Please design the rear half of a tilting camera housing for a small drone. Origin at the centre of the tilt axis, x along it, y aft, z up, mm.

It meets the front half on the plane y = 0. That half is 24 wide and 19.4 high there, with pilots for 1.4 x 4 screws at z = ±6.5 on the centreline. Together the halves clamp a tilt servo on the axis: 6 across, 5 over its flats, from x = -9.3 to 10.8. From x = 9.45 to that end it has a collar, 7.4 along y and 5 along z. They also form the journals that turn in 6.6 bores, whose inner faces stand at x = ±12.3; the one at +x is 1.25 deep. The servo's 2 mm shaft leaves through one journal and seven thin wires through the other.

The housing tilts 90° down, inside a hollow of 13.6 radius about the axis. The servo gives 25 N mm at most. Everything in the camera counts toward a tight weight limit.

A housing that turns inside a round hollow is best round itself. The back is half a barrel of 9.7 mm radius about the tilt axis, so its gap to the 13.6 hollow stays at 3.9 mm through the whole tilt. It is moulded in ABS with 1.0 mm walls, which suits light loads and low weight.

Parting on the axis lets one simple shape do several jobs. Each half carries half of both journals, 6.4 mm across with a 4.4 bore, which leaves 0.1 mm all round in the bracket and room for shaft and wires. Two cross ribs have the servo's flatted outline cut into them, with 0.03 mm of play. The flats stop the servo from turning when it drives.

The screws go in from behind, down two wells. Their heads seat only 1.2 mm from the parting plane, so a 4 mm screw still has 2.8 mm in the front half.

The model, in build123d:

```python
"""Camera back."""

from functools import cache
from math import radians, tan
from build123d import *

RIB = 1.0
FINE_DRAFT = 0.6  # ribs, bosses and bores
SIDES = (1, -1)
SMALL_CLEAR = 1.6
SMALL_HEAD = 3.0
CAMERA_SIZE = (24, 19.4)
CAMERA_WALL = 1.0
CAMERA_SCREW_Z = 6.5
TRUNNION_D, TRUNNION_BORE, TRUNNION_END = 6.4, 4.4, 13.4
SERVO_D = 6
SERVO_FLATS = 5
SERVO_ENDS = (-9.3, 10.8)
CRADLE_X = 8.85
CUP_DEPTH = 1.2
CUP_D = 4.8


def post(at, d, z0, z1, draft=FINE_DRAFT):
    """A boss or core pin: d across at z1, its free end, and thicker toward z0. A low one needs no draft."""
    height, foot = abs(z1 - z0), Plane((at[0], at[1], z0), z_dir=(0, 0, z1 - z0))
    if not draft or height < 3:
        return Solid.make_cylinder(d / 2, height, foot)
    return Solid.make_cone(d / 2 + height * tan(radians(draft)), d / 2, height, foot)


def rib(x0, x1, y0, y1, z0, z1, draft=FINE_DRAFT):
    """A rib or pad with these sizes at z1, its free end, and thicker toward z0."""
    grow = abs(z1 - z0) * tan(radians(draft))
    (x0, x1), (y0, y1) = sorted((x0, x1)), sorted((y0, y1))
    rims = [Wire.make_polygon([(x0 - g, y0 - g, z), (x1 + g, y0 - g, z), (x1 + g, y1 + g, z), (x0 - g, y1 + g, z)]) for g, z in ((grow, z0), (0, z1))]
    with BuildPart() as pad:
        loft([Face(rim) for rim in rims], ruled=True)
    return pad.part


def along_y(part):
    """Turns a shape drawn along z so that its z points aft and its y points down."""
    return Rot(-90, 0, 0) * part


def camera_back(wall=0.0):
    half, r = CAMERA_SIZE[0] / 2 - wall, CAMERA_SIZE[1] / 2 - wall
    with BuildPart() as barrel:
        with BuildSketch() as profile:
            Polygon((-half, 0), (half, 0), (half - 0.15, r), (-half + 0.15, r), align=None)
            fillet(profile.vertices().group_by(Axis.Y)[-1], 3.2 - wall)
        revolve(axis=Axis.X)
        split(bisect_by=Plane.XZ, keep=Keep.BOTTOM)
    return barrel.part


def servo_body(grow=0.0):
    with BuildPart() as body:
        with BuildSketch(Plane.YZ.offset(SERVO_ENDS[0])):
            Circle(SERVO_D / 2 + grow)
            Rectangle(2 * SERVO_D, SERVO_FLATS + 2 * grow, mode=Mode.INTERSECT)
        extrude(amount=SERVO_ENDS[1] - SERVO_ENDS[0])
    return body.part


def camera_half(way, skin, room, columns):
    """The front (way = -1) or back half of the housing, with half of each trunnion and of the servo's cradles."""
    with BuildPart() as inside:
        add(room)
        add(columns, mode=Mode.SUBTRACT)
        for x in (CRADLE_X, -CRADLE_X + 0.1):
            add(along_y(rib(x - RIB / 2, x + RIB / 2, -3.8, 3.8, way * 13, 0)), mode=Mode.SUBTRACT)
    with BuildPart() as half:
        add(skin)
        Cylinder(TRUNNION_D / 2, 2 * TRUNNION_END, rotation=(0, 90, 0))
        add([inside.part, servo_body(0.03)], mode=Mode.SUBTRACT)
        with Locations((TRUNNION_END, 0, 0), (-TRUNNION_END, 0, 0)):
            Cylinder(TRUNNION_BORE / 2, 6, rotation=(0, 90, 0), mode=Mode.SUBTRACT)
        split(bisect_by=Plane.XZ, keep=Keep.TOP if way < 0 else Keep.BOTTOM)
    return half.part


def post_y(x, z, d, y0, y1, draft=FINE_DRAFT):
    return along_y(post((x, -z), d, y0, y1, draft))


@cache
def make_camera_back():
    with BuildPart() as back:
        add(camera_half(1, camera_back(), camera_back(CAMERA_WALL), [post_y(0, side * CAMERA_SCREW_Z, CUP_D, 11, 0) for side in SIDES]))
        for side in SIDES:
            add([post_y(0, side * CAMERA_SCREW_Z, SMALL_HEAD, 11, CUP_DEPTH), post_y(0, side * CAMERA_SCREW_Z, SMALL_CLEAR, 2, -1, 0)], mode=Mode.SUBTRACT)
    return back.part


result = make_camera_back()
```
